A toy robot wears black tanks on its back, as decoration that also hides two of its screws. The back's level sections are superellipses of exponent 3.5 about x = 0, y = 4 (y rearward, z up): at z = 41, 49, 55 and 59 the half widths are 29, 26.4, 25.5 and 25.8 mm, the depths 28.3, 26.6, 25.2 and 25.2. The half widths hold at y = 4 and, for draft, shrink by 0.026 mm for each mm behind it. At x = ±18, z = 46.8 are the screw wells to hide, 5.05 mm across at y = 22 and opening outward by 0.5° a side. At x = ±18, z = 53.8 stand round pads, 4.8 mm across, with faces at y = 28.6 and holes for 2.2 x 6.5 tapping screws, 6.3 mm deep. A battery door must swing clear: stay above z = 41, and above z = 49.5 within 12 mm of the middle. The head begins at z = 60. Yearly: 100,000, removable for repair.

Four wells and pads set the layout, so each gets a tank: two on each side, 8.6 mm across and one above the other, pointing rearward to y = 35. A bar joins the upper pair above the battery door, so it is one ABS moulding.

The lower tanks carry pegs that enter the screw wells. They are 4.85 mm across, 0.2 mm less than the wells, and have a chamfered tip. They locate the part and hide the shell's screws. Each peg is cored from its tip, which avoids sink marks on the tank's round end.

The upper tanks take the screws. A 4.5 mm hole from behind sinks the screw head about 3 mm below the tank's end, and a 1.4 mm floor lies on the pad. That leaves 5.1 mm of thread in the 6.3 mm hole. Two screws make it removable for repair.

The front follows the robot's back 0.08 mm clear. The bar is hollow from that side, with walls of about 1.5 mm, and everything draws along y.

The part in build123d (millimetres):

```python
"""Backpack."""

import math
from functools import cache
from build123d import *

SEAM = 4
DRAFT = 0.6
TRIM_GAP = 0.08  # under trim that lies on the skin
BODY = [(3.2, 23, 4.5, 17, 2), (4.2, 25.8, 9, 21, 2), (6.2, 28, 15, 24.5, 2.1), (10, 30, 21.6, 27.5, 2.5), (17, 31.2, 25.3, 29.2, 3),
        (25, 31.5, 26.6, 29.6, 3.05), (33, 31.1, 25.9, 29.3, 2.75), (41, 29, 22.5, 28.3, 2.4), (49, 26.4, 17.8, 26.6, 2.05), (55, 25.5, 15.4, 25.2, 1.9),
        (59, 25.8, 15.7, 25.2, 1.9), (62.5, 27.8, 18, 26.2, 2), (68, 30, 19.5, 28, 2)]
BODY_BACK_FULL = 3.5
LEAN = 0.026  # draft of the body's halves at the seam
TANK_X, TANK_Z, TANK_D, TANK_END = 18, (46.8, 53.8), 8.6, 35
TANK_PEG_Y, PACK_SEAT, PACK_FLOOR, PACK_PAD_D = 22, 28.6, 1.4, 4.8  # the backpack has a peg in each lower tank and a screw in each upper one
CLEAR = 2.4
BOSS_D = 4.4
WELL_D = 4.8
WELL_FLOOR = 1.5
HEAD_SCREWS, CHEST_SCREWS = ([(side * x, z, 6) for side in (1, -1)] for x, z in ((26, 115), (TANK_X, TANK_Z[0])))  # x, z, and y where boss and well meet


def tan(degrees):
    return math.tan(math.radians(degrees))


def squircle(angle, full):
    """A point of the unit outline that runs from a circle (2) toward a square."""
    c, s = math.cos(angle), math.sin(angle)
    r = (abs(c) ** full + abs(s) ** full) ** (-1 / full)
    return r * c, r * s


def curve(points, start=None, end=None):
    ways = [start * (points[1] - points[0]).length, end * (points[-1] - points[-2]).length] if start else None
    return Edge.make_spline(points, ways, parameters=list(range(len(points))), scale=False)


def inset(rings, depth):
    """The rings of a skin, moved square to it."""
    def moved(i, j):
        along = rings[i][min(j + 1, len(rings[i]) - 1)] - rings[i][max(j - 1, 0)]
        over = rings[min(i + 1, len(rings) - 1)][j] - rings[max(i - 1, 0)][j]
        return rings[i][j] + along.cross(over).normalized() * depth
    return [[moved(i, j) for j in range(len(ring))] for i, ring in enumerate(rings)]


@cache
def body_rings(side, depth):
    ends = [[2 * a - b for a, b in zip(*BODY[:2])], *BODY, [2 * b - a for a, b in zip(*BODY[-2:])]]
    between = [[(9 * (b + c) - a - d) / 16 for a, b, c, d in zip(*ends[k:k + 4])] for k in range(len(BODY) - 1)]
    rings, floor = [], BODY[0][0]
    for z, half, front, back, full in [row for pair in zip(BODY, between) for row in pair] + [BODY[-1]]:
        deep, full = (front, full) if side < 0 else (back, BODY_BACK_FULL)
        rise = max(12 - z, 0) / (12 - floor)  # the underside has its draft too
        points = [squircle(math.pi * k / 20, full) for k in range(21)]
        rings.append([Vector(u * (half - LEAN * deep * v), SEAM + side * deep * v, z + LEAN * deep * v * rise) for u, v in points])
    rim = inset([[ring[0] + Vector(0, y, 0) for y in (0, 1)] for ring in rings], -depth)
    rings = inset(rings, -side * depth)
    for ring, (edge, _) in zip(rings, rim):
        ring[0], ring[-1] = Vector(edge.X, SEAM, edge.Z), Vector(-edge.X, SEAM, edge.Z)
    rings[0] = [Vector(p.X, p.Y, floor + depth * 0.97 + LEAN * abs(p.Y - SEAM)) for p in rings[0]]
    rings[-1] = [Vector(p.X, p.Y, BODY[-1][0] + depth / 2) for p in rings[-1]]
    return rings


@cache
def body(side, depth=0):
    """The front (-1) or rear (1) half of body and neck, depth under its skin."""
    return Solid.make_loft([Wire([curve(ring), Edge.make_line(ring[-1], ring[0])]) for ring in body_rings(side, depth)])


def across(y):
    """The plane at y, with x and z as its axes; it looks forward."""
    return Plane.XZ.offset(-y)


def both(*shapes):
    return [s for shape in shapes for s in (shape, shape.mirror(Plane.YZ))]


def drawn(sketch, y0, y1, draft=DRAFT):
    """A sketch in x and z, drawn from y0 to y1 and narrowing on its way."""
    way, faces = Vector(0, y1 - y0, 0), [across(y0) * face for face in sketch.faces()]
    faces = [face if face.normal_at().dot(way) > 0 else -face for face in faces]
    solids = [Solid.extrude_taper(face, way, draft) if draft else Solid.extrude(face, way) for face in faces]
    return solids[0] if len(solids) == 1 else Compound(solids)


def pad(x0, x1, z0, z1, y0, y1, draft=DRAFT, radius=0):
    with BuildSketch() as outline:
        with Locations(((x0 + x1) / 2, (z0 + z1) / 2)):
            RectangleRounded(abs(x1 - x0), abs(z1 - z0), radius) if radius else Rectangle(abs(x1 - x0), abs(z1 - z0))
    return drawn(outline.sketch, y0, y1, draft)


def rod(start, end, d, draft=0):
    """Round, d across at its start, and widening by draft toward its end."""
    way = Vector(end) - Vector(start)
    plane = Plane(start, z_dir=way)
    return Solid.make_cone(d / 2, d / 2 + way.length * tan(draft), way.length, plane) if draft else Solid.make_cylinder(d / 2, way.length, plane)


def post(x, z, y0, y1, d, draft=DRAFT):
    return rod((x, y0, z), (x, y1, z), d, draft)


low, high = TANK_Z
with BuildPart() as tank:
    with BuildSketch(Plane.XZ) as profile:
        Polygon((0, 0), (TANK_D / 2 + 0.15, 0), (TANK_D / 2 - 0.05, 18), (0, 18), align=None)
        fillet(profile.vertices().group_by(Axis.Y)[-1].sort_by(Axis.X)[-1], 3.2)
    revolve(axis=Axis.Z)
with BuildPart() as pack:
    for z in TANK_Z:
        add(both(Plane((TANK_X, TANK_END - 18, z), (1, 0, 0), (0, 1, 0)) * tank.solid()))
    add(pad(-TANK_X, TANK_X, high - 3.4, high + 3.4, 20, TANK_END - 1.6))
    add(body(1, -TRIM_GAP), mode=Mode.SUBTRACT)
    add(pad(-TANK_X + 4, TANK_X - 4, high - 1.9, high + 1.9, 20, TANK_END - 3.1), mode=Mode.SUBTRACT)
    add(both(post(TANK_X, high, PACK_SEAT, 18, PACK_PAD_D + 0.2), post(TANK_X, high, PACK_SEAT + PACK_FLOOR, TANK_END + 1, BOSS_D + 0.1), post(TANK_X, high, PACK_SEAT, TANK_END, CLEAR, 0)), mode=Mode.SUBTRACT)
    mouth = WELL_D + 2 * (TANK_PEG_Y - CHEST_SCREWS[0][2] - WELL_FLOOR) * tan(0.5) - 0.2
    add(both(post(TANK_X, low, TANK_PEG_Y + 0.4, TANK_END - 4, mouth, 0.5), post(TANK_X, low, TANK_PEG_Y + 0.4, TANK_PEG_Y, mouth, -30)))  # pegs that locate it in two screw wells
    add(both(post(TANK_X, low, TANK_END - 2.2, TANK_PEG_Y - 1, 2.6)), mode=Mode.SUBTRACT)

result = pack.part
```
